This part is the moving contact of a slide switch in a 3 V toy: it joins two flat terminals when on, and carries 0.3 A running and 2.1 A for moments. The terminals lie in one plane, each 13 mm wide and 8.5 mm tall, with a 2.2 mm gap whose middle is the datum; the plastic slider that carries the part moves its centre from 9.4 mm on one side (off) to 1.6 mm on the other (on). The slider offers an upright web, 1.7 mm thick at its top edge, which is rounded to 0.6 mm on both sides, with its near face 2.65 mm from the terminals' plane, its top 3.9 mm above their upper ends, side ribs 10.8 mm apart and a roof 0.5 mm above; 20,000 are needed a year.

The contact has to bring its own spring force and hold on to a plain web, so I fold it from one strip of phosphor bronze, 0.3 mm thick and 10 mm wide, stamped and bent in a die. The top is a clip with a 1.6 mm gap, which grips the 1.7 mm web and fits under the roof.

From the clip two fingers lean 15° toward the terminals. Each is 3.2 mm wide, so neither can drop into the 2.2 mm gap. The 3.6 mm slot between them puts one finger on each terminal when on, and both on the same terminal when off. Their last 1.2 mm turns away by 43°, so a smooth bend rides on the terminal and not a cut edge.

The die bends the fingers 3.5° further than they sit. Over 9.4 mm that is 0.57 mm of deflection, or roughly 1.5 N a finger.

The model, in CadQuery:

```python
"""Switch wiper, drawn as it sits on the terminals.

x runs up from the lower end of the clip's far leg, z from that leg's outer face toward the terminals, y along the slider's travel from the wiper's own middle.
"""

import math
import cadquery as cq

STRIP_T, STRIP_R, CLIP_GAP = 0.3, 0.6, 1.6
CLIP_BACK = CLIP_GAP - 2 * STRIP_R
WIPER_W, WIPER_FINGER, WIPER_FORK = 10, 3.2, 0.9  # a finger is wider than the gap between the terminals
WIPER_LEGS, WIPER_TURNS = [2.5, CLIP_BACK, 1.2, 9.4, 1.2], [90, 90, -15, 43]


def polar(radius, degrees):
    return radius * math.cos(math.radians(degrees)), radius * math.sin(math.radians(degrees))


def bent_strip(legs, turns, width):
    """Strip that starts along +x on z = 0; a positive turn folds it up."""
    section, heading = cq.Workplane("XZ"), 0
    for way in (1, -1):  # out along one side of the strip, back along the other
        for leg, turn in zip(legs[::way], [*turns[::way], 0]):
            section = section.polarLine(leg, heading)
            if turn:
                turn *= way
                radius = STRIP_R + STRIP_T if turn > 0 else STRIP_R
                chord = 2 * radius * math.sin(math.radians(abs(turn) / 2))
                section = section.tangentArcPoint(polar(chord, heading + turn / 2), relative=True)
                heading += turn
        section = section.polarLine(STRIP_T, heading + 90)
        heading += 180
    return section.close().extrude(width / 2, both=True)


gap = WIPER_W / 2 - WIPER_FINGER
reach = sum(WIPER_LEGS)
fork = (
    cq.Workplane("XY")
    .box(reach + WIPER_LEGS[0] - WIPER_FORK, 2 * gap, reach - CLIP_GAP, centered=False)
    .translate((-reach, -gap, CLIP_GAP))
)

result = bent_strip(WIPER_LEGS, WIPER_TURNS, WIPER_W).cut(fork)
```
